The upper rear left corner of a built-in oven's case is cut away, to leave room for the mains plug. This part closes the case there and holds the cord.

Datum: the corner where the insides of left panel, rear cover and top cover would meet; a runs right, b forward, c down.
- Top cover: ends at b = 101.6; 4.2 mm hole at a 48.9, b 108. Its own flange closes the right side at a = 118.3.
- Rear cover: top edge at c = 42.9; hole at a 58.9, c 50.9.
- Left panel: cut back to b = 109 and c = 51.9, but for a slope that fills the corner from b 84, c 51.9 to b 109, c 31.9; hole in an ear at b 49, c 48.4.
- Cord gland: M16, pointing rearward at a 93.9, c 16.6; seat 22 mm across, nut 24 mm across flats, in front of the wall.

The cord may be pulled rearward with 150 N. Dry, warm cabinet; 20,000 a year.

Three covers have to meet one part, and a 150 N pull has to end in it. I fold it from one blank of 0.8 mm galvanised steel in a progressive die, so it needs no welds or paint.

Floor and front wall are one strip. The floor lies level with the rear cover's top edge, and the wall stands 100 mm ahead of the rear. The bend between them has a 15 mm inside radius. The gland's axis is 26.3 mm above the floor, which leaves 11.3 mm of flat below it for a seat of 11 mm radius. The nut bears on the wall's front side, so a pull presses it against the sheet.

Flanges of 14 mm reach under the top cover and down inside the rear cover. Two of 16 mm lie inside the left panel, with an open corner between them so that the blank can fold. Three 2.7 mm holes take 3.5 mm tapping screws.

The part in OpenSCAD (millimetres):

```openscad
/*
Cord recess.

The origin is the floor under the middle of the case's front; x runs right, y rearward and z up.
The brief's a, b and c are x + 273.85, 554 - y and 371.1 - z.
*/

$fn = 96;

BODY_W = 549.3;
BODY_D = 555.6;
BODY_H = 370.7;
BODY_Z = 2;
RECESS_W = 119.1;
RECESS_D = 101.6;
RECESS_H = 44.5;
RECESS_R = 15;
SHEET = 0.8;
LAP = 14;
PILOT = 2.7;
SIDE = BODY_W / 2;
TOP = BODY_Z + BODY_H;
INSIDE = SIDE - SHEET;
LID_Z = TOP - 2 * SHEET;
REAR_Y = BODY_D - 2 * SHEET;
RECESS_X = RECESS_W - SIDE;
RECESS_Y = BODY_D - RECESS_D;
RECESS_Z = TOP - RECESS_H;
BEND = 2 * SHEET;

GLAND = [-180, RECESS_Y, 354.5];
NOTCH_SCREW = [-SIDE, 505, RECESS_Z - 5.5];
RECESS_TOP_SCREW = [-225, RECESS_Y - 8, LID_Z + SHEET];
RECESS_REAR_SCREW = [-215, REAR_Y + SHEET, RECESS_Z - 8];

// rotations that lay a section in each plane
XY = [0, 0, 0];
XZ = [90, 0, 0];    // extrudes to -y
YZ = [90, 0, 90];   // extrudes to +x

function unit(v) = v / norm(v);

// Arc of radius r in the square corner at c, from the side of a to the side of b.
function bend(a, c, b, r) =
    let (u = unit(a - c), v = unit(b - c), steps = ceil($fn / 4))
    [for (i = [0 : steps])
        let (t = 90 * i / steps)
        c + r * (u * (1 - sin(t)) + v * (1 - cos(t)))];

// Folded sheet with its section through [x, y] corners; a third number rounds that corner.
module fold(plane, origin, length, corners) {
    n = len(corners);
    xy = [for (c = corners) [c[0], c[1]]];
    points = [
        for (i = [0 : n - 1])
            each len(corners[i]) == 3
                ? bend(xy[(i + n - 1) % n], xy[i], xy[(i + 1) % n], corners[i][2])
                : [xy[i]]
    ];
    translate(origin)
        rotate(plane)
            linear_extrude(height = length, convexity = 6)
                polygon(points);
}

// A cutter for a hole, reaching the depth to both sides of the place.
module hole(d, plane, place, depth = 4) {
    translate(place)
        rotate(plane)
            cylinder(d = d, h = 2 * depth, center = true);
}

x0 = -INSIDE + BEND;
x1 = RECESS_X - 0.3;

// rear lap, floor, front wall and top lap
module recess() {
    fold(YZ, [x0, 0, 0], x1 - x0, [
        [REAR_Y, RECESS_Z - LAP],
        [REAR_Y, RECESS_Z, BEND],
        [RECESS_Y, RECESS_Z, RECESS_R],
        [RECESS_Y, LID_Z, BEND],
        [RECESS_Y - LAP, LID_Z],
        [RECESS_Y - LAP, LID_Z - SHEET],
        [RECESS_Y - SHEET, LID_Z - SHEET, SHEET],
        [RECESS_Y - SHEET, RECESS_Z - SHEET, RECESS_R + SHEET],
        [REAR_Y - SHEET, RECESS_Z - SHEET, SHEET],
        [REAR_Y - SHEET, RECESS_Z - LAP],
    ]);
}

// side flange below the floor
module floor_flange() {
    fold(XZ, [0, REAR_Y - 3, 0], (REAR_Y - 3) - (RECESS_Y + RECESS_R + 1), [
        [x1, RECESS_Z],
        [-INSIDE, RECESS_Z, BEND],
        [-INSIDE, RECESS_Z - 16],
        [-INSIDE + SHEET, RECESS_Z - 16],
        [-INSIDE + SHEET, RECESS_Z - SHEET, SHEET],
        [x1, RECESS_Z - SHEET],
    ]);
}

// side flange in front of the wall
module wall_flange() {
    fold(XY, [0, 0, RECESS_Z + RECESS_R + 1], (LID_Z - 2) - (RECESS_Z + RECESS_R + 1), [
        [x1, RECESS_Y],
        [-INSIDE, RECESS_Y, BEND],
        [-INSIDE, RECESS_Y - 16],
        [-INSIDE + SHEET, RECESS_Y - 16],
        [-INSIDE + SHEET, RECESS_Y - SHEET, SHEET],
        [x1, RECESS_Y - SHEET],
    ]);
}

difference() {
    union() {
        recess();
        floor_flange();
        wall_flange();
    }
    hole(16.2, XZ, GLAND);  // for an M16 cable gland
    hole(PILOT, YZ, NOTCH_SCREW, 3);
    hole(PILOT, XY, RECESS_TOP_SCREW, 3);
    hole(PILOT, XZ, RECESS_REAR_SCREW, 3);
}
```
